In a robot arm, this piece joins the elbow joint to the forearm tube at a right angle, and wires run through it. The datum is the joint's axis and its flange plane. The flange's 101.94 mm spigot enters 12.5 mm and its 112 mm shoulder 2 mm; six radial M4 threads lie 7.5 mm inside the plane, at 40, 90, 150, 210, 270 and 330° from the tube's direction, anticlockwise as seen from the joint. A rubber band 13 mm wide seals the seam on a 112 mm seat.

The tube's axis is 67.5 mm from the plane. Its 65.9 mm end enters 19.5 mm from a shoulder 85 mm from the joint's axis, and a 4 mm dowel 75 mm from that axis, on the joint's side, sets its angle. The joint drives with 150 N·m at most, but its brake holds until it slips at 202 N·m. One a year.

The piece is a bent, closed hollow with two mouths. Milling that room from solid would mean reaching far round the corner, so I cast it in sand around a core, in A356, and machine only the mouths.

The main body is 116 mm across and ends in a dome, with walls of 5 mm. At the joint's mouth the room narrows to 97 mm, which leaves metal behind the 102 mm socket. The rim is turned to 112 mm for the rubber band, over the countersunk screw holes.

The branch is 76 mm across, with a socket of 66 mm bore and 20 mm depth, where the tube is bonded. That 5 mm wall is the branch's thinnest place, and the brake's 202 N·m gives 202,000 / 18,585 = 10.9 MPa there. An 8 mm fillet eases the corner between branch and body. Paint covers the outside, with the fits masked.

The part in CadQuery (millimetres):

```python
"""Elbow."""

from math import hypot

import cadquery as cq

ELBOW_DEPTH = 67.5
ELBOW_NECK = 85
DOWEL_D = 4
DOWEL_BACK = 10
ODD_SCREW = 10

# The large joint, whose output flange the elbow takes
WALL = 5
BRANCH = 58
ROOM = 48.5
LAND = 56
SOCKET = 51
BAND = 13
COLLAR = 2
COUNT = 6
SCREW_CLEAR = 4.5
SCREW_HEAD = 8.96

# The small joint's neck, which takes the forearm's tube
NECK = 37.5
NECK_BORE = 33
NECK_ROOM = 30.5
SPIGOT = 20


def turned(points):
    """Revolves (radius, z) corners about z."""
    return cq.Workplane("XZ").polyline(points).close().revolve(360, (0, 0), (0, 1))


def elbow_body(wall=0, past=0):
    """The elbow's skin, or with a wall the room inside it."""
    r, end = BRANCH - wall, -ELBOW_DEPTH - 48 + wall
    if wall:
        mouth = [(ROOM, past), (ROOM, -BAND - 4), (r, -BAND - 14)]
    else:
        mouth = [(r, -COLLAR)]

    # The round between the side and the shallow cone of the bottom
    slope = hypot(r, 4)
    reach = (38 - wall) * (slope - 4) / r
    round_end = (r - reach * r / slope, end + 4 - reach * 4 / slope)

    profile = cq.Workplane("XZ").moveTo(0, mouth[0][1])
    for point in mouth:
        profile = profile.lineTo(*point)
    body = (
        profile.lineTo(r, end + 4 + reach)
        .tangentArcPoint(round_end, relative=False)
        .lineTo(0, end)
        .close()
        .revolve(360, (0, 0), (0, 1))
    )
    neck = (
        cq.Workplane(cq.Plane((0, 0, -ELBOW_DEPTH), (0, 0, 1), (1, 0, 0)))
        .circle(NECK_ROOM if wall else NECK + 0.5)
        .extrude(ELBOW_NECK + past)
    )
    body = body.union(neck)
    if not wall:
        body = body.edges().filter(lambda e: e.geomType() not in ("LINE", "CIRCLE")).fillet(8)
    return body


def receiver(body):
    """Machines the socket that takes a joint's output flange."""
    body = body.cut(turned([(LAND, -BAND), (BRANCH + 3, -BAND), (BRANCH + 3, 0), (LAND, 0)]))
    body = body.cut(turned([
        (0, 0), (SOCKET + 0.5, 0), (SOCKET + 0.5, -COLLAR), (SOCKET, -COLLAR - 0.5),
        (SOCKET, -BAND), (0, -BAND),
    ]))

    # Countersunk screws under the seal band. One stands off the pitch, so the flange fits one way only.
    head, clear = SCREW_HEAD / 2, SCREW_CLEAR / 2
    countersink = (
        cq.Workplane("XZ", origin=(LAND - 0.4, 0, -(BAND + COLLAR) / 2))
        .polyline([(1.3, 0), (1.3, head + 1.3), (clear - head, clear), (-7, clear), (-7, 0)])
        .close()
        .revolve(360, (0, 0), (1, 0))
    )
    for k in range(COUNT):
        angle = (k + 0.5) * 360 / COUNT + ODD_SCREW * (k == 0)
        body = body.cut(countersink.rotate((0, 0, 0), (0, 0, 1), angle))
    return body


def make_elbow():
    """Takes the third joint's output flange at z = 0, and the forearm's tube along x."""
    elbow = receiver(elbow_body().cut(elbow_body(WALL, past=1)))
    tube_socket = (
        cq.Workplane("XZ", origin=(ELBOW_NECK, 0, -ELBOW_DEPTH))
        .polyline([(0, 0), (0, NECK_BORE + 0.5), (-0.5, NECK_BORE), (-SPIGOT, NECK_BORE), (-SPIGOT, 0)])
        .close()
        .revolve(360, (0, 0), (1, 0))
    )
    dowel = (
        cq.Workplane("XY", origin=(ELBOW_NECK - DOWEL_BACK, 0, -ELBOW_DEPTH))
        .circle(DOWEL_D / 2)
        .extrude(NECK + 1)
    )
    return elbow.cut(tube_socket).cut(dowel)


result = make_elbow()
```
